- One of seven parallel blades that cross seven others to form a potato-cutting grid; 140,000 a year.
- Datum: the cutting edge and the blade's middle.
- The other blades are 0.8 thick at a pitch of 10.8. They have notches 1 wide and 8.6 deep from their edges, with round roots; all edges lie level.
- Frame: 117 square with an 85.6 window. Its slots are 0.9 wide, and their bottoms lie 6.5 below the edges.
- Two hold-down strips, 10 wide and 2.5 thick, cross the blade's ends 50.65 from the middle, with their tops level with the edge.
- The pusher's studs reach 14.3 past the edge and must clear the sticks from the grid.
- The gap between blades should stay 10.
- Load: up to 72 N, spread over the middle 70.
- Wet, salt, food contact; it must stay sharp.

Sharpness in salt water points to hardened 420 stainless, stamped from 0.8 strip. The bevels are ground 10° on each side after hardening, which is why the edge is one straight line.

The blade is 13 deep, so the studs pass its spine by 1.3. Its seven notches come from the spine, 4.8 deep, and leave the cutting edge whole at the crossings. They are 1 wide for a 0.8 blade. The round roots of both sets touch, so the crossing blades bear on each other.

At the middle notch 8.2 remains. The moment is 36 × (42.8 − 17.5) = 910 N·mm, about 130 MPa before the notch's concentration, which hardened steel can take.

At each end the spine steps back to a tang 6.5 wide, which sits on the slot's bottom. A notch in its edge, 11 wide and 2.5 deep, lets the strip lie level.

CAD program (FreeCAD, mm):

```python
"""Cross blade. The spine lies at x = 0, the cutting edge at x = BLADE_W and the blade's middle at y = 0."""

import FreeCAD as App
import Part
from FreeCAD import Vector
from math import radians, tan

CELLS, OPENING, BLADE_T = 8, 10, 0.8
PITCH = OPENING + BLADE_T
BLADE_AT = [(k - CELLS / 2) * PITCH for k in range(1, CELLS)]
BLADE_L, BLADE_W, BEVEL, TANG_W, TANG_L = 116, 13, 10, 6.5, 15.5  # narrow tangs keep the frame's slots shallow
NOTCH_W = 1
SPINE_NOTCH = 4.8
FRAME = 117
WINDOW = CELLS * PITCH - BLADE_T
KEEPER_W = 10
KEEPER_T = 2.5
KEEPER_AT = (FRAME + WINDOW) / 4
notched_at = 0
depth = SPINE_NOTCH
keepers = (-KEEPER_AT, KEEPER_AT)


def rounded_box(length, width, height):
    """Box centred on the origin, its upright edges rounded."""
    box = Part.makeBox(length, width, height, Vector(-length / 2, -width / 2, -height / 2))
    upright = [e for e in box.Edges if abs(e.tangentAt(e.FirstParameter).z) > 0.9]
    return box.makeFillet(NOTCH_W / 2, upright)


heel = BLADE_W - BLADE_T / 2 / tan(radians(BEVEL))
section = [(0, -BLADE_T / 2), (heel, -BLADE_T / 2), (BLADE_W, 0), (heel, BLADE_T / 2), (0, BLADE_T / 2)]
profile = Part.makePolygon([Vector(x, -BLADE_L / 2, z) for x, z in section + section[:1]])
blade = Part.Face(profile).extrude(Vector(0, BLADE_L, 0))

r = NOTCH_W / 2
sides = Part.makePolygon([
    Vector(depth - r, r, -BLADE_T),
    Vector(-depth, r, -BLADE_T),
    Vector(-depth, -r, -BLADE_T),
    Vector(depth - r, -r, -BLADE_T),
])
end = Part.Arc(
    Vector(depth - r, -r, -BLADE_T),
    Vector(depth, 0, -BLADE_T),
    Vector(depth - r, r, -BLADE_T),
).toShape()
notch = Part.Face(Part.Wire(sides.Edges + [end])).extrude(Vector(0, 0, 2 * BLADE_T))
notches = [notch.translated(Vector(notched_at, y, 0)) for y in BLADE_AT]

# the spine steps back to the tangs
step = rounded_box(2 * (BLADE_W - TANG_W), 2 * TANG_L, 2 * BLADE_T)
steps = [step.translated(Vector(0, y, 0)) for y in (-BLADE_L / 2, BLADE_L / 2)]

keeper_notch = rounded_box(2 * KEEPER_T, KEEPER_W + NOTCH_W, 2 * BLADE_T)
keeper_notches = [keeper_notch.translated(Vector(BLADE_W, y, 0)) for y in keepers]

result = blade.cut(notches + steps + keeper_notches)
Part.show(result)
```
